Behind the nose opening of a toy car sits a clear piece that turns two 3 mm LEDs into a pair of headlamps. It stands on a ledge and against the back of a central wall, 26.8 mm wide and 12.6 high; from the ledge, that wall's rear face and the centre line, the LEDs lie 20 mm to each side and 9.4 up, and each has a 3.8 mm flange with 4.2 mm of body ahead of it. The opening is 54 mm wide at the ledge and 62 at the wall's top, the hull's outer skin passes 3.3 mm ahead of the rear face at ledge height, and a shell closes the space 13.5 mm up. It carries no load beyond knocks to the nose.

Both lamps are one polycarbonate moulding, so a single piece sets their spacing and level. A 1.6 mm plate, 12.6 mm high, stands on the ledge and is cemented behind the wall; its ends slope less than the opening's, and leave a gap on each side of 0.5 mm at the ledge and 2.5 at the top.

On each side of the wall a lens block stands 2.6 mm forward, with an upright bar beside it at 3.2 mm. Both stay behind the hull's skin, so a flat obstacle meets the hull first.

At the back, a short tube with a 3.1 mm bore takes each LED. Its rim stops the flange, and 2 mm of clear plastic remains ahead of the bore. The lenses taper by 8 degrees and lie in the polished half of the mould, and all features draw fore and aft without slides.

The part in CadQuery (millimetres):

```python
"""Headlamp bar, drawn where it sits in the car: the nose points to -x, the central wall's rear face is at x = -154.2, the ledge at z = 55 and the centre line at y = 0."""

import cadquery as cq

WALL = 1.6
LED_D = 3
HEADLAMP_X, HEADLAMP_Z, HEADLAMP_LED = -154.2, (55, 67.6), (20, 64.4)
LAMP_BAR_Y, LAMP_LENS_Y = (14.6, 16.8), 17.6


def section(x):
    """A workplane across the car at x, drawn in (y, z)."""
    return cq.Workplane("YZ", origin=(x, 0, 0))


low, high = HEADLAMP_Z
led_y, led_z = HEADLAMP_LED
leds = [(led_y, led_z), (-led_y, led_z)]
bar_y = sum(LAMP_BAR_Y) / 2

wall = (
    section(HEADLAMP_X)
    .polyline([(-26.5, low), (26.5, low), (28.5, high), (-28.5, high)])
    .close()
    .extrude(WALL)
)
lens = (
    section(HEADLAMP_X)
    .polyline([(LAMP_LENS_Y, low + 1), (26, low + 1), (28, high - 0.6), (LAMP_LENS_Y, high - 0.6)])
    .close()
    .extrude(-2.6, taper=8)
)
lamp_bars = (
    section(HEADLAMP_X)
    .pushPoints([(bar_y, (low + high) / 2), (-bar_y, (low + high) / 2)])
    .rect(LAMP_BAR_Y[1] - LAMP_BAR_Y[0], high - low - 0.4)
    .extrude(-3.2, taper=4)
)
led_bosses = section(HEADLAMP_X + 1).pushPoints(leds).circle(5.4 / 2).extrude(3, taper=2)
led_bores = section(HEADLAMP_X + 4).pushPoints(leds).circle((LED_D + 0.1) / 2).extrude(-4.6)

result = (
    wall.union(lens)
    .union(lens.mirror("XZ"))
    .union(lamp_bars)
    .union(led_bosses)
    .cut(led_bores)
)
```
